- Holds an upright tube behind a column plate. There are three tubes: two magnetic spring bodies and an air dashpot.
- Every tube is 20 mm across, its axis 12 mm behind the column's rear face. The axes are 60 mm apart.
- The column is 12 mm thick and can be drilled from its front. The spring bodies' lower ends are 31.5 mm below its top edge; the tubes run on upward.
- Each tube's height is set at assembly and must then stay.
- The dashpot's case has a wall of only 2 mm and must not be dented.
- Load along the tube: 22 N from a spring, or 80 N s/m x 0.25 m/s = 20 N from the dashpot.
- A panel stands 37 mm behind the axes.
- ISO class 5 clean room, isopropanol.
- 60 a year, one design for all three places.

Because the tubes are set by sliding, I grip them by friction in a split bore, not on a shoulder. The clamp is milled from 6061, bored whole and slit last, so that the bore is round before it is cut.

The bore is 30 mm long and spreads the grip over the dashpot's thin case. An M4 screw closes a 1.6 mm slit in the rear ear. Where the closed bore presses the tube with 500 N from both sides, friction of 0.15 holds 2 x 0.15 x 500 = 150 N, against 22 N.

The slit cuts only the rear wall, 4 mm thick, which bends as the screw is tightened. The foot stays solid and flat against the column.

Two M4 threads in the foot take screws from the column's front. They lie 14.5 mm either side of the axis, staggered in height. The foot's width of 38 mm leaves 2.5 mm of metal between thread and bore, and as much outside.

CAD program (OpenSCAD, mm):

```openscad
// Stator clamp. The origin lies on the tube's axis, halfway up the clamp and 15 below the column's top edge.
// x points away from the column, whose rear face is at x = -12; z runs along the tube.
// COLUMN_X and SPRING_X are places in the whole machine; only their difference counts here.

$fn = 96;

eps = 0.01;

// M4 screws
SCREW_D = 4;
THREAD_PITCH = 0.7;
TAP_DRILL = 3.3;
CLEARANCE_DRILL = 4.5;
COUNTERBORE = 7.5;

COLUMN_X = [779, 791];
SPRING_X = 803;
STATOR_D = 20;
CLAMP_H = 30;
CLAMP_W = 38;
CLAMP_D = 28;
CLAMP_FILLET = 5;
CLAMP_EAR = 19;
CLAMP_EAR_W = 14;
CLAMP_SLIT = 1.6;
CLAMP_BOLT = 14.5;
CLAMP_STAGGER = 6;
CLAMP_GRIP = 7.8;
CLAMP_SCREW_LENGTH = 16;
PINCH_GRIP = CLAMP_EAR_W / 2;
PINCH_SINK = 4;

back = COLUMN_X[1] - SPRING_X;

// where the fillets run out into the flats of the ear
ear_flat = sqrt(pow(CLAMP_D / 2 + CLAMP_FILLET, 2) - pow(CLAMP_EAR_W / 2 + CLAMP_FILLET, 2));

// The thread runs a pitch and a half past the screw's tip, to the next half millimetre.
function thread_depth(length, grip) = ceil(2 * (length - grip + 1.5 * THREAD_PITCH)) / 2;

module rectangle(us, width) {
    translate([us[0], -width / 2])
        square([us[1] - us[0], width]);
}

// A hole from start to end below the place.
module drill(d, start, end) {
    translate([0, 0, -end])
        cylinder(d = d, h = end - start);
}

module outline() {
    difference() {
        // fillets where the round meets the back and the ear
        offset(r = -CLAMP_FILLET) offset(delta = CLAMP_FILLET)
            union() {
                intersection() {
                    circle(d = CLAMP_D, $fn = 360);
                    rectangle([0, CLAMP_D], 2 * CLAMP_D);
                }
                rectangle([back, 4], CLAMP_W);
                rectangle([0, CLAMP_EAR], CLAMP_EAR_W);
            }
        circle(d = STATOR_D);
        rectangle([0, CLAMP_EAR + eps], CLAMP_SLIT);
    }
}

module clamp_screw_hole() {
    end = CLAMP_GRIP + thread_depth(CLAMP_SCREW_LENGTH, CLAMP_GRIP);
    drill(SCREW_D, CLAMP_GRIP - eps, end);
    drill(TAP_DRILL, end - eps, end + 2 * THREAD_PITCH);
}

// The space beyond the fillets, seen from the pinch screw.
module beyond_fillets() {
    translate([ear_flat - eps - CLAMP_BOLT, -CLAMP_D / 2, -CLAMP_D])
        cube([CLAMP_D, CLAMP_D, 2 * CLAMP_D]);
}

module pinch_screw_hole() {
    drill(CLEARANCE_DRILL, -eps, PINCH_GRIP);
    // the counterbore only cuts the fillet, down to the flat of the ear
    difference() {
        drill(COUNTERBORE, -PINCH_SINK, 0);
        beyond_fillets();
    }
    // the thread stops level with the far flat, under the fillet, and is open beyond it
    drill(SCREW_D, PINCH_GRIP - eps, CLAMP_EAR_W);
    intersection() {
        drill(SCREW_D, PINCH_GRIP, CLAMP_EAR_W + eps);
        beyond_fillets();
    }
}

module clamp() {
    difference() {
        linear_extrude(height = CLAMP_H, center = true)
            outline();
        for (side = [-1, 1])
            translate([back - CLAMP_GRIP, side * CLAMP_BOLT, side * CLAMP_STAGGER])
                rotate([0, -90, 0])
                    clamp_screw_hole();
        translate([CLAMP_BOLT, -CLAMP_EAR_W / 2, 0])
            rotate([90, 0, 0])
                pinch_screw_hole();
    }
}

clamp();
```
